At the front of a painting robot's forearm, a pair of angular-contact bearings carries the wrist. They need an end ring that holds them in and carries a shaft seal. Datum: the forearm's front face, distances forward, in mm.

- Bearings: 95 outside, in a bore of the same size. The outer ring's face lies 3 behind the datum, and only its outer 5 mm may be touched.
- Forearm: 126 across, six M5 threads on 110, two of them level with the axis.
- Zero mark: a 2 mm dot on the ring's front, at the top. It lines up with one on the shaft when the wrist's roll stands at zero.
- Seal: 70 × 85 × 8, pressed in, running on a 70 shaft land. The shaft widens to 74 at 17.
- Room: 130 across and 16 forward, because screwdrivers for the wrist pass just outside.

The outer rings must be clamped without play, whatever the depth tolerance. Paint mist and wiping outside, grease inside. 300 a year.

The ring must press on the bearing, not on the forearm. Its spigot is therefore 4.3 mm long, give or take 0.1 mm, where the recess is 3 mm deep. At nominal sizes a gap of 1.3 mm stays under the flange, and the six screws pull against the outer ring.

A gap of 0.3 mm would be too small. Paired bearings may each be 0.38 mm narrow, and the bore, at the usual tolerance, 0.3 mm too deep, which makes the recess up to 4.06 mm deep; with a 3.3 mm spigot the flange would then land on the forearm and leave the outer rings 0.76 mm of play. The shortest spigot allowed, 4.2 mm, still keeps the flange 0.14 mm off the forearm. At nominal sizes the front stands at 15.3 mm, within the 16 mm.

Left open, the gap would let paint mist and wiping solvent in toward the bearing, by the rim and by the screw holes. A bead of silicone-free, solvent-resistant sealant is therefore laid round the spigot, inside the screws, before the ring goes on. It is 2.5 mm thick, because the gap can reach 1.7 mm with the longest spigot and the shallowest bore. Whenever the ring comes off, the old bead is scraped away and a new one laid.

It is turned from thick 6061-T6 tube, which wastes less metal than solid bar, and painted. The spigot is a sliding fit in the 95 mm bore. Its 85 mm inside continues as the seal's seat, so it touches only the permitted edge.

A lip with a 74 mm opening stops the seal at the front and shields it from spray, 2 mm clear of the shaft land. The flange is 126 mm across, like the forearm, and 14 mm high. It ends 1.7 mm before the shaft widens. The M5 heads are sunk 7 mm, so nothing stands in the screwdrivers' way.

The model, in build123d:

```python
"""Bearing retainer.

Z points forward and Y up. Z = 0 is the flange's underside, 1.3 mm in front of the forearm's face.
The spigot's length is held to 0.1 mm either way.
"""

import math
from typing import NamedTuple
from build123d import *

UP = (0, 0, 1)
CLEARANCE = {3: 3.4, 4: 4.5, 5: 5.5, 6: 6.6, 8: 9, 10: 11, 12: 13.5, 16: 17.5, 20: 22}  # ISO 273, medium


class Holes(NamedTuple):
    """Like holes. They start at `spots`, and `out` points out of the metal."""

    spots: list
    out: tuple
    d: float
    depth: float
    thread: int = 0
    thread_depth: float = 0
    seat: tuple = ()  # diameter and height of a counterbore that stands on each spot, and its corner's radius if it has one
    blind: bool = False
    reamed: bool = False


def polar(radius, angle, centre=(0, 0)):
    return centre[0] + radius * math.cos(math.radians(angle)), centre[1] + radius * math.sin(math.radians(angle))


def circle_of(d, count, start=0, centre=(0, 0)):
    return [polar(d / 2, start + 360 * k / count, centre) for k in range(count)]


def on_z(z, spots):
    return [(x, y, z) for x, y in spots]


def clear(spots, out, size, depth, seat=()):
    return Holes(spots, out, CLEARANCE[size], depth, seat=seat)


def zero_mark(spot, out):
    """At an axis's zero two of these stand in line; they tell the motor's turn, and its encoder the rest."""
    return Holes([spot], out, 2, 1.5, blind=True)


def steps(start, *rows):
    """(radius, z) corners of a stepped face: each row is a diameter and the z at which it ends."""
    points = []
    for d, end in rows:
        points += [(d / 2, start), (d / 2, end)]
        start = end
    return points


EDGE = 0.5
SLIP = 0.04  # comes off each shaft or spigot that is pushed into its seat
LEAD_IN, LEAD_ANGLE = 3, 30  # the taper over which an O-ring or a seal's lip slides on
LEAD_RISE = LEAD_IN * math.tan(math.radians(LEAD_ANGLE))
NOSE_D = 126
SPINDLE_SEAT = 94.98
RETAINER_SPOTS = circle_of(110, 6)
RETAINER_GAP = 1.3  # the retainer seats on the bearings, not on the nose; a bead of sealant closes the gap
RETAINER = [*steps(-3 - RETAINER_GAP, (SPINDLE_SEAT - SLIP, 0)), (NOSE_D / 2, 0), (NOSE_D / 2, 12), (NOSE_D / 2 - 2, 14)], steps(-3 - RETAINER_GAP, (85, 9), (74, 14))
RETAINER_HOLES = {"rim": clear(on_z(7, RETAINER_SPOTS), UP, 5, 7, (10, 7)), "zero mark": zero_mark((0, 46, 14), UP)}


def facing(spot, out):
    return Plane(origin=spot, z_dir=out).location


def traced(corners):
    """Lines (a, b) and arcs (a, middle, b) round corners (u, v) or (u, v, radius)."""
    turns = []
    for before, corner, after in zip(corners[-1:] + corners[:-1], corners, corners[1:] + corners[:1]):
        here = Vector(*corner[:2])
        if len(corner) == 2:
            turns.append((here,))
            continue
        a, b = ((Vector(*p[:2]) - here).normalized() for p in (before, after))
        half = math.radians(a.get_angle(b)) / 2
        leg, bulge = corner[2] / math.tan(half), corner[2] / math.sin(half) - corner[2]
        turns.append((here + a * leg, here + (a + b).normalized() * bulge, here + b * leg))
    path = []
    for turn, following in zip(turns, turns[1:] + turns[:1]):
        if len(turn) == 3:
            path.append(turn)
        if (turn[-1] - following[0]).length > 1e-6:
            path.append((turn[-1], following[0]))
    return path


def outline(corners, plane=Plane.XY):
    anticlockwise = sum(a[0] * b[1] - a[1] * b[0] for a, b in zip(corners, corners[1:] + corners[:1])) > 0
    with BuildSketch(plane) as sketch:
        with BuildLine():
            for points in traced(corners if anticlockwise else corners[::-1]):
                Line(*points) if len(points) == 2 else ThreePointArc(*points)
        make_face()
    face = sketch.sketch.face()
    return face if face.normal_at().dot(plane.z_dir) > 0 else -face


def spun(corners, place=Location()):
    """A (radius, z) outline turned about the Z of `place`."""
    with BuildPart() as part:
        revolve(outline(corners, Plane.XZ), Axis.Z)
    return place * part.part


def section_of(profile):
    """The corners of a turned piece's section, with a lead-in chamfer on each square outer edge."""
    corners, result = profile[0] + profile[1][::-1], []
    for before, corner, after in zip(corners[-1:] + corners[:-1], corners, corners[1:] + corners[:1]):
        here = Vector(*corner[:2])
        a, b = Vector(*before[:2]) - here, Vector(*after[:2]) - here
        if len(corner) == 2 and corner[0] > 0 and b.cross(a).Z > 0 and abs(a.X * a.Y) + abs(b.X * b.Y) < 1e-6 and min(a.length, b.length) >= 3 * EDGE:
            result += [tuple(here + v.normalized() * EDGE)[:2] for v in (a, b)]
        else:
            result.append(corner)
    return result


def turn(profile):
    revolve(outline(section_of(profile), Plane.XZ), Axis.Z)


def drill(*groups):
    """Cuts holes into the part in hand; threads are plain, at their major diameter."""
    for holes in groups:
        rows = [(holes.seat[0], 0)] if holes.seat else []
        if holes.thread:
            rows.append((holes.thread, -holes.thread_depth))
        if holes.depth > holes.thread_depth:
            rows.append((holes.d, -holes.depth))
        side = steps(holes.seat[1] if holes.seat else 0, *rows)
        side[1] += holes.seat[2:]
        tool = spun([(0, side[0][1]), *side, (0, side[-1][1])])
        add([facing(spot, holes.out) * tool for spot in holes.spots], mode=Mode.SUBTRACT)


def machine(flats=None, bores=None, holes=None):
    """Cuts the faces, seats and holes of a table into the part in hand."""
    for flat in (flats or {}).values():
        with Locations(Vector(flat.at) + Vector(flat.out) * (flat.depth + 1) / 2):
            Box(*(size or flat.depth + 1 for size in flat.size), mode=Mode.SUBTRACT)
    for bore in (bores or {}).values():
        r, (rise, lead) = bore.d / 2, (LEAD_RISE, LEAD_IN) if bore.sealed else (EDGE, EDGE)
        wall = [(r, bore.depth - lead), (r + rise, bore.depth)] if bore.fit else [(r, bore.depth + 1)]
        add(spun([(0, 0), (r, 0), *wall, (0, wall[-1][1])], facing(bore.at, bore.out)), mode=Mode.SUBTRACT)
    drill(*(holes or {}).values())


profile = RETAINER
holes = RETAINER_HOLES

with BuildPart() as part:
    turn(profile)
    machine(holes=holes)

result = part.part
```
